A hydraulic motor changes its displacement by swinging a plate, and this piston moves it. The piston runs in a stepped cylinder, closed at both ends. Heights are from the level of the plate's swing axis.

- **Cylinder:** 40 mm bore from +120 down to -51, then 28 mm to -120. At the step, the 28 mm bore opens in a cone to 30 mm. A 27 mm wide slot opens the 40 mm bore to the case from -46 to +38.
- **Pin:** 25 mm shank across the cylinder, with a shallow round waist on the cylinder's axis. Its ball drives the plate 44 mm to the side. The pin's height runs from +18.3 to -30.0 in normal use. If the plate's own stops are backed out, the piston must stop it at about +23 and -31.
- **Seals:** glide rings for grooves 3.2 mm wide, with floors of 32.5 and 20.5 mm.

The small end always sees working pressure, up to 400 bar; the large end sees anything from case pressure to the same 400 bar. Mineral oil, -20 to 80 °C. 3,000 a year.

With 400 bar on both ends the larger one wins: (1,257 - 616) mm² x 40 MPa = 25.6 kN. With the large end drained, the small end pushes back with 24.6 kN. So one stepped piston works both ways without a spring.

The pin's ball is 44 mm off the axis, and 25.6 kN there tips the piston with 1.13 kN·m. Guided over about 180 mm, the ends press on the bore with 6.3 kN each. At -30.0 the plate, whose swing axis lies 130 mm from the ball's path, also pushes along the pin with 25.6 x 30 / 130 = 5.9 kN. About half of that falls on the top end, which then presses with some 9 kN. The piston is therefore long, 185 mm, and is turned from 31CrMoV9, nitrided and ground.

The large seal sits 88 mm above the pin and stays above +55, so it never crosses the slot. The small one, 82 mm below, stays in the 28 mm bore.

The top is 97 mm above the pin and meets the upper cover at +23. The step, 20 mm below the pin, meets the cylinder's step at -31.

An M8 set screw, driven down the axis, locks the pin at its waist. An M10 x 1 plug seals that hole, because the top is under pressure.

The model, in FreeCAD:

```python
"""Stroking piston. z runs up from the pin's axis, not from the level of the plate's swing axis."""

import math
import FreeCAD as App
import Part
from FreeCAD import Vector

PLAY = 0.04
LARGE_BORE = 40
SMALL_BORE = 28
STROKER_TOP, STROKER_NOSE, STROKER_STEP, STROKER_END = 97, 24, -20, -88  # without the plate's own stops, nose and step stop the pin at +23 and -31 from the swing axis
GLIDE_PLACES = (88, -82)
GLIDE_WIDTH = 3.2
GLIDE_DEPTH = 3.75
PIN_D = 25
UP = Vector(0, 0, 1)

# mouth, direction out of the mouth, and (diameter, depth) of each step
STROKER_HOLES = {
    "plug head": (Vector(0, 0, STROKER_TOP), UP, [(15, 5)]),
    "plug": (Vector(0, 0, STROKER_TOP), UP, [(9, 66), (10, 15)]),
    "set screw": (Vector(0, 0, STROKER_TOP), UP, [(6.8, 90.5), (8, 88)]),
    "pin": (Vector(0, LARGE_BORE / 2, 0), Vector(0, 1, 0), [(PIN_D, LARGE_BORE)]),
}


def drill(part, holes):
    """Cuts holes and threads in the part."""
    cutters = []
    for mouth, way, steps in holes:
        for d, depth in steps:
            cutters.append(Part.makeCylinder(d / 2, depth + 1, mouth + way, way * -1))
    return part.cut(cutters)


def half_section(before, after):
    """A face to revolve about z, through (r, z); a fillet of radius 1 leads from the first points to the others."""
    before = [Vector(r, 0, z) for r, z in before]
    after = [Vector(r, 0, z) for r, z in after]
    a, b = before[-1], after[0]
    middle = Vector(b.x - math.sqrt(0.5), 0, a.z + math.sqrt(0.5))
    fillet = Part.Arc(a, middle, b).toShape()
    edges = Part.makePolygon(before).Edges + [fillet] + Part.makePolygon(after + before[:1]).Edges
    return Part.Face(Part.Wire(edges))


LARGE_R, SMALL_R = (LARGE_BORE - PLAY) / 2, (SMALL_BORE - PLAY) / 2


def make_ring(bore, od, height, z):
    ring = Part.makeCylinder(od / 2, height, Vector(0, 0, z))
    return ring.cut(Part.makeCylinder(bore / 2, height + 2, Vector(0, 0, z - 1)))


section = half_section(
    [(0, STROKER_END), (SMALL_R - 1, STROKER_END), (SMALL_R, STROKER_END + 2), (SMALL_R, STROKER_STEP - 1)],
    [(SMALL_R + 1, STROKER_STEP), (LARGE_R - 1, STROKER_STEP), (LARGE_R, STROKER_STEP + 2), (LARGE_R, STROKER_TOP - 4),
     (LARGE_R - 1, STROKER_TOP - 2), (STROKER_NOSE / 2, STROKER_TOP), (0, STROKER_TOP)],
)
piston = section.revolve(Vector(0, 0, 0), UP, 360)
for bore, z in zip((LARGE_BORE, SMALL_BORE), GLIDE_PLACES):
    piston = piston.cut(make_ring(bore - 2 * GLIDE_DEPTH, bore + 1, GLIDE_WIDTH, z - GLIDE_WIDTH / 2))
piston = drill(piston, STROKER_HOLES.values())

result = piston.removeSplitter()
Part.show(result)
```
